Holds the shaft of one overhung drive wheel on a greenhouse rail carriage. 120 a year.

Datum: outer face of a steel plate. The plate and the sheet behind it are 4.2 mm thick together, with a 28.4 mm hole.

- Three M4 studs stand out of the plate on a 44 mm circle, at 30°, 150° and 270° from horizontal.
- On the inner side, the wheel's collar turns 19.7 mm from the datum. On the outer side, a belt pulley begins at 15 mm.
- The wheel load acts upward, up to 45.7 mm inward from the datum: 56 N in work, 335 N when the carriage is knocked.
- Shaft: 10 mm in two 6900 bearings (10 × 22 × 6, static rating 1,270 N), 14 mm at the wheel, with a 14 × 20 × 3 seal on that side.
- A DIN 472 ring for a 22 mm bore holds the bearings, with an 11 mm long sleeve between their outer rings.
- Spray and condensation.

Overhang drives this part, so the bearings go as far toward the wheel and as far apart as the room allows. The housing reaches 19 mm inward and 13 mm outward. Its bearing centres are 17 mm apart, the inner one 10 mm from the datum. In a knock that bearing carries 335 × (35.7 + 17)/17 = 1,040 N, within its rating.

I turn it from 6061 bar: light, resistant to damp and quick to cut at this number. Both bearing seats and the seal's seat are bored in one chucking, so they share an axis. The seal goes in through the larger bearing bore and stops on a 1 mm lip, which also shields it from spray.

The flange is 53 mm across and 4 mm thick, and seats on the plate's outer face. The load tries to lift its upper edge, where two of the three studs hold it with about 335 × 45.7/(37.5 × 2) = 204 N each.

The part in CadQuery (millimetres):

```python
"""Bearing housing. Its wheel end lies at z = 0 and the datum, the plate's outer face, at z = 19; z runs outward, toward the pulley, and y up. The seal goes in through the bearings' seat, and stops on a lip that shields it from spray."""

import math
import cadquery as cq

CLEAR = {2.2: 2.5, 3: 3.4, 4: 4.5, 6: 6.6, 8: 9}
LEAD = 0.5  # lead-in chamfer
HOUSING_D = 28
HOUSING_L = 32
HOUSING_NOSE = 19
HOUSING_FLANGE_D = 53
HOUSING_FLANGE_T = 4
HOUSING_PCD = 44
SEAL_D = 20
SEAL_LIP = 1
SEAL_LIP_D = 16
SEAL_SEAT = 6
BEARING_GAP = 11
SEAL_MOUTH = (20.5, 0.7)
STUD_ANGLES = (30, 150, 270)
BEARINGS = {"6900": (10, 22, 6, 13.8), "624": (4, 13, 5, 6.9), "6000": (10, 26, 8, 15.1), "6802": (15, 24, 5, 17.9)}  # bore, outside, width, inner ring
BORE_CLIP = (18, 23, 1)
BEARING_STACK = 2 * BEARINGS["6900"][2] + BEARING_GAP


def polar(r, angle):
    return r * math.cos(math.radians(angle)), r * math.sin(math.radians(angle))


seat, back, groove = BEARINGS["6900"][1] / 2, HOUSING_NOSE + HOUSING_FLANGE_T, SEAL_SEAT + BEARING_STACK
barrel, flange, end, clip_r, clip_w = HOUSING_D / 2, HOUSING_FLANGE_D / 2, HOUSING_L, BORE_CLIP[1] / 2, BORE_CLIP[2] + 0.1
housing = (
    cq.Workplane("XZ")
    .polyline([(SEAL_LIP_D / 2, 0), (barrel - LEAD, 0), (barrel, LEAD), (barrel, HOUSING_NOSE), (flange, HOUSING_NOSE), (flange, back - LEAD), (flange - LEAD, back), (barrel, back),
               (barrel, end - LEAD), (barrel - LEAD, end), (seat + LEAD, end), (seat, end - LEAD), (seat, groove + clip_w), (clip_r, groove + clip_w), (clip_r, groove), (seat, groove),
               (seat, SEAL_SEAT), (SEAL_MOUTH[0] / 2, SEAL_SEAT), (SEAL_D / 2, SEAL_SEAT - SEAL_MOUTH[1]), (SEAL_D / 2, SEAL_LIP), (SEAL_LIP_D / 2, SEAL_LIP)])
    .close()
    .revolve(360, (0, 0, 0), (0, 1, 0))
    .copyWorkplane(cq.Workplane("XY", origin=(0, 0, back)))
    .pushPoints([polar(HOUSING_PCD / 2, a) for a in STUD_ANGLES])
    .hole(CLEAR[4])
)

result = housing
```
